This piece carries the locking balls of a prosthetic hand's wrist. Heights run from the coupling's lower face, on its axis.

It plugs into a 38 mm socket. Twenty 3 mm balls sit at height 5 on an 18.1 mm radius, 18° apart, the first at 13°. Locked, they stand 0.6 mm out of the 38 mm round; for release they sink 0.6 mm inward. They must not fall out when the hand is off.

Inside is a steel crown, 35.1 mm across, with its top at height 3 and that edge broken by 0.2 mm. It pulls this piece upward and must not turn in it. Ten notches in its rim, the first at 0°, are 3.1 mm wide, have their corners rounded by 0.8 mm at floor and mouth, reach in to radius 15.75 and are free above height 1.5. A 33.7 mm race turns above it, from 3 to 6.85; the hub starts at 7.

A bag pulls 123 N straight, or lifts the worst ball with some 90 N. We need 800 a year.

The balls must slide in and out without grease or rust, so I turn the cage from drawn phosphor bronze tube and sink the pockets with a ball mill.

Each pocket is 3.1 mm wide and long enough for the ball's 0.6 mm of travel. At the outside it narrows to 2.65 mm, so a 3 mm ball shows but cannot leave. The pockets are open at the top for loading. The outside is 37.9 mm across, as the socket's own 38 mm would leave no play.

The bore is 34 mm beside the race. Below height 3 it opens to 35.2 mm, which leaves a shoulder on the crown's top. Ten keys, 3 mm wide and 1.3 mm high, drop into the crown's notches and lie under the race; the cage fits in any of ten positions. Above the balls' middle the bore widens to 36 mm.

The shoulder is the weak spot. Its contact is only 0.35 mm wide, so 90 N on one ball's share of 5.4 mm gives nearly 50 MPa. But every second ball sits only 5° from a notch, which takes about half of its share, and there the shoulder bears some 100 MPa. Acetal yields at about 65 MPa, so in acetal the shoulder could crush under the bag. Drawn phosphor bronze yields above 200 MPa, twice what the shoulder bears, and does not rust either; it makes the cage 7 g heavier. The shoulder, and the balls' dry slide in bronze, still need a test.

The part in CadQuery (millimetres):

```python
"""Ball cage. The pockets are narrower at the outside than the balls. Its keys clock it to the crown, alike in each of ten ways, and lie under the race; its shoulder rests on the crown.
Of drawn phosphor bronze: in acetal the shoulder could crush."""

import cadquery as cq

END_PLAY = 0.1
LEAD_IN = 0.3
BALLS, BALL_D, BALL_R, BALL_Z, BALL_PHASE, BALL_PLAY = 20, 3, 18.1, 5, 13, 0.1
CAGE_D, CAGE_H, CAGE_BORE, CAGE_MOUTH = 37.9, 6.8, 34, 36  # the outside has 0.1 of play in the 38 mm socket
CROWN_D = 35.2
CROWN_H = 3
CROWN_TEETH = 10
CROWN_TOOTH_H = 1.5
CAGE_KEY_W = 3
CAGE_KEY_R = 15.8
BALL_SINK = 0.6
CORNER_R = 0.8

POCKET_R = (BALL_D + BALL_PLAY) / 2

# The crown's notched outline
crown_rim = (
    cq.Workplane("XY")
    .circle(CROWN_D / 2)
    .extrude(CROWN_H)
    .polarArray(CAGE_KEY_R + CAGE_KEY_W / 2, 0, 360, CROWN_TEETH)
    .rect(CAGE_KEY_W, CAGE_KEY_W)
    .cutThruAll()
    .edges("|Z")
    .fillet(CORNER_R)
)

CAGE_KEY_SPAN = (CROWN_TOOTH_H + END_PLAY, CROWN_H - END_PLAY)
BALL_CAGE = [
    (CROWN_D / 2, LEAD_IN),
    (CROWN_D / 2 + LEAD_IN, 0),
    (CAGE_D / 2 - 0.5, 0),
    (CAGE_D / 2, 0.5),
    (CAGE_D / 2, CAGE_H),
    (CAGE_MOUTH / 2, CAGE_H),
    (CAGE_MOUTH / 2, BALL_Z + 0.2),
    (CAGE_BORE / 2, BALL_Z + 0.2),
    (CAGE_BORE / 2, CAGE_KEY_SPAN[1]),
    (CAGE_KEY_R, CAGE_KEY_SPAN[1]),
    (CAGE_KEY_R, CAGE_KEY_SPAN[0]),
    (CROWN_D / 2, CAGE_KEY_SPAN[0]),
]


def ball_pocket():
    """Open to the rim, and long enough for its ball to sink."""
    return (
        cq.Workplane("XY")
        .center(-BALL_SINK / 2, 0)
        .slot2D(BALL_SINK + 2 * POCKET_R, 2 * POCKET_R)
        .extrude(CAGE_H)
        .union(cq.Workplane("XY").sphere(POCKET_R))
        .union(cq.Workplane("XY", origin=(-BALL_SINK, 0, 0)).sphere(POCKET_R))
        .union(cq.Workplane("YZ", origin=(-BALL_SINK, 0, 0)).circle(POCKET_R).extrude(BALL_SINK))
    )


pocket = ball_pocket().val()
pockets = (
    cq.Workplane("XY", origin=(0, 0, BALL_Z))
    .polarArray(BALL_R, BALL_PHASE, 360, BALLS)
    .eachpoint(lambda loc: pocket.moved(loc), True)
)

result = (
    cq.Workplane("XZ")
    .polyline(BALL_CAGE)
    .close()
    .revolve(360, (0, 0, 0), (0, 1, 0))
    .cut(crown_rim)
    .cut(pockets)
)
```
